- Job: keep a 6005 ball bearing (25 x 47 x 12) down in its housing when a robot is lifted by its arm, up to 400 N.
- Datum: the housing's floor, on the bearing's axis. The bearing's face is flush with the floor. Its inner ring, 32 mm across, turns; its outer ring's face begins at 41 mm.
- The floor has four M3 threads on radius 28.
- A clutch ring turns 6 mm above the floor. A lug on it sweeps everything outside radius 32.5, down to 1 mm above the floor.
- Greased and sealed from the weather.
- One per robot, 40 a year.

A flat ring is enough, laser cut from 3 mm 5052-H32 and left uncoated, since the housing is sealed.

The 42 mm bore leaves 5 mm all round the turning inner ring and still covers the outer ring by 2.5 mm. The outside is 64 mm, so the lug passes with 0.5 mm to spare. That gap is small, but the M3 screws on radius 28 need metal outside them.

Height is just as tight. The ring takes 3 mm of the 6 mm and low button heads about 1.7 mm, which leaves 1.3 mm under the clutch ring.

With 400 N on the bearing's rim, 6 mm inside the screws, the ring bends most midway between two screws. Cut in half there, each half has its two screws pulling 19.8 mm from the cut and the bearing pushing 14 mm from it, which makes 200 x 5.8 = 1,160 N mm. The two cut sections of 11 x 3 mm share that, at about 35 MPa each, and 5052-H32 yields at 160 MPa or more. Each screw carries 100 N, and up to 250 N with prying, which an M3 stands.

The part in CadQuery (millimetres):

```python
"""Bearing retainer."""

import cadquery as cq

CLEARANCE = {2: 2.4, 2.5: 2.9, 3: 3.4, 4: 4.5, 5: 5.5, 6: 6.6}  # ISO 273, medium
SHEET = 3

retainer = (
    cq.Workplane("XY")
    .circle(64 / 2)
    .circle(42 / 2)
    .extrude(SHEET)
    .faces(">Z")
    .workplane(origin=(0, 0, SHEET))
    .polarArray(28, 45, 360, 4)
    .hole(CLEARANCE[3])
)

result = retainer
```
